600 of these are needed a year, two for each indoor transport vehicle. A caster on a rocker moves up and down in an opening in the vehicle's floor. This part stops its upward travel. Datum: centre of the opening, top face of the 6 mm floor.

- The opening is 84 mm square. In the line 13 mm outboard of its centre, each side has a notch 8.1 mm deep and 6.2 mm wide.
- A rubber pad, 20 mm in diameter, rides on the caster's seat in that line, midway between the notches. It must meet the stop 19.5 mm above the floor.
- The rocker rises inside the opening. Its near face is 14 mm inboard of the notches' centreline.
- Worst upward push of the pad, when the drive wheel hangs over a hole: 1,400 N.
- Dry surroundings.

The stop has to span an opening through which the caster's seat moves, so it is an arch standing on the floor at both sides. A flat 6 mm S235 plate, laser-cut and set on edge, does this without a bend. It keeps 11 mm from the rocker.

The arch is 84 mm wide inside and 19.5 mm high, where the pad must meet it. The beam over it is 20 mm deep. Taken as simply supported between the middles of its 14 mm legs, 98 mm apart, it sees 1,400 N × 98 mm / 4 = 34,300 N·mm. Over a section modulus of 400 mm³ that is 86 MPa.

Toes 8 mm wide and 5 mm deep drop into the notches and place the stand for welding. The welds then hold it down against the push from below. The inner corners have a 6 mm radius, and the outer top corners are cut off at 14 mm, where they carry little.

The model, in build123d:

```python
"""Rebound stand. It bridges a front hatch, and the rebound pad on the caster's seat meets its arch.

It is drawn lying flat: y runs up from the floor's top face, and z = 0 is the plate's middle, 13 mm outboard of the opening's centre.
"""

import math
from build123d import *

PLATE_T = 6
FLOOR_Z = 82
FLOOR_TOP = FLOOR_Z + PLATE_T
TENON_H = 5
CASTER_X = 230
PIVOT_X = 150
SWING = 3  # degrees each way: the wheel moves 11.5 mm against the line of the casters
HATCH = 84
BUFFER_D = 20
REBOUND_L = 15
REBOUND_Z = FLOOR_TOP + REBOUND_L + round((CASTER_X + BUFFER_D / 2 - PIVOT_X) * math.sin(math.radians(SWING)) - 0.25, 1)
REBOUND_LEG, REBOUND_TOE, REBOUND_BEAM = 14, 8, 20  # the arch over each front hatch

arch = REBOUND_Z - FLOOR_TOP
with BuildPart() as stand:
    with BuildSketch() as outline:
        Rectangle(HATCH + 2 * REBOUND_LEG, arch + REBOUND_BEAM, align=(Align.CENTER, Align.MIN))
        chamfer(outline.vertices().group_by(Axis.Y)[-1], REBOUND_LEG)
        Rectangle(HATCH + 2 * REBOUND_TOE, 2 * TENON_H)
        RectangleRounded(HATCH, 2 * arch, PLATE_T, mode=Mode.SUBTRACT)
    extrude(amount=PLATE_T / 2, both=True)

result = stand.part
```
